A three-phase blade motor needs the sheet for its wound core, which is 40 mm long. All positions are from the motor's axis.

1. The four-pole rotor inside is 29.0 mm across and turns at 3,500 rpm with a 0.5 mm air gap.
2. A steel shell of 56.40 mm H7 bore holds the core by a press fit.
3. Six coils, one to a tooth, each of 20 turns of two 0.8 mm wires. A needle lays them through the slot openings.
4. Three M3 screws pass along the core on a 53 mm circle, at 0, 120 and 240 degrees, in line with teeth.
5. End insulators locate with 1.9 mm pegs at radius 25, at plus and minus 60 degrees.
6. Enough sheets for 20,000 motors a year.

At 3,500 rpm four poles give 117 Hz, so ordinary 0.5 mm M400-50A is thin enough. Eighty sheets make the 40 mm core, or 1.6 million a year, which pays for a progressive die.

The bore is 30 mm for the air gap. The outside is 56.48 mm, 0.08 over the shell's bore.

The teeth are 7.2 mm wide. A tooth's flux splits two ways behind it, so the yoke needs half that width: it is 3.65 mm at the slots' back corners. The screw notches, 3.6 mm wide, lie behind teeth, where about 3.4 mm remains beside them.

Beside the tooth, the slots run from 16.2 to 23 mm from the axis, measured along the tooth's centre line. Their openings are 2.6 mm, so the needle can pass with two 0.8 mm wires. The inner corners have a 0.5 mm radius. Two 2.0 mm holes take the pegs.

The model, in build123d:

```python
"""Stator lamination."""

import math
from build123d import *

TIES, TIE_CIRCLE = 3, 53
SHELL_BORE = 56.4
STATOR_FIT = 0.08
SHEET_T = 0.5
STATOR_D, STATOR_BORE, TEETH = SHELL_BORE + STATOR_FIT, 30, 6
TOOTH_W, SHOE_AT, YOKE_AT, YOKE_FLAT = 7.2, 16.2, 23, 17.4
SLOT_OPENING, SLOT_CORNER, TIE_NOTCH_W = 2.6, 0.5, 3.6
PEG_ANGLES = (60, -60)
PEG_AT = 25
PEG_HOLE = 2


def slope(length, degrees):
    return length * math.tan(math.radians(degrees))


def polar(radius, degrees):
    return radius * math.cos(math.radians(degrees)), radius * math.sin(math.radians(degrees))


def outline(*corners, plane=Plane.XY):
    """A sketch through corners (u, v), or (u, v, radius) where they are rounded."""
    with BuildSketch(plane) as drawn:
        with BuildLine():
            Polyline([corner[:2] for corner in corners], close=True)
        make_face()
        for u, v, radius in (corner for corner in corners if len(corner) == 3):
            fillet(drawn.vertices().sort_by_distance((u, v, 0))[0], radius)
    return drawn.sketch


def slot_side(inset=0):
    """The corners of one side of a slot, beside the tooth that lies along x: shoe, yoke, and the end of the yoke's flat."""
    tooth = TOOTH_W / 2 + inset
    return [(SHOE_AT + inset, tooth), (YOKE_AT - inset, tooth), (YOKE_AT - inset, YOKE_FLAT / 2 - slope(inset, 90 / TEETH))]


def both_sides(corners):
    """The corners, followed by their mirror image in the middle of the slot."""
    c, s = polar(1, 360 / TEETH)
    return corners + [(c * x + s * y, s * x - c * y, *radius) for x, y, *radius in reversed(corners)]


def opening_edge(x):
    """A point on the edge of the slot's opening, which is also the lane of the winding needle."""
    return x, slope(x, 180 / TEETH) - SLOT_OPENING / 2 / math.cos(math.pi / TEETH)


def slot_outline():
    """A slot with its opening, which runs out into the bore."""
    return both_sides([opening_edge(STATOR_BORE / 2 - 3), *[(*corner, SLOT_CORNER) for corner in (opening_edge(SHOE_AT), *slot_side())]])


with BuildPart() as lamination:
    with BuildSketch():
        Circle(STATOR_D / 2)
        Circle(STATOR_BORE / 2, mode=Mode.SUBTRACT)
        with PolarLocations(0, TEETH):
            add(outline(*slot_outline()), mode=Mode.SUBTRACT)
        with PolarLocations(TIE_CIRCLE / 2 + TIE_NOTCH_W / 2, TIES):
            SlotCenterToCenter(TIE_NOTCH_W, TIE_NOTCH_W, mode=Mode.SUBTRACT)
        with Locations([polar(PEG_AT, angle) for angle in PEG_ANGLES]):
            Circle(PEG_HOLE / 2, mode=Mode.SUBTRACT)
    extrude(amount=SHEET_T)

result = lamination.part
```
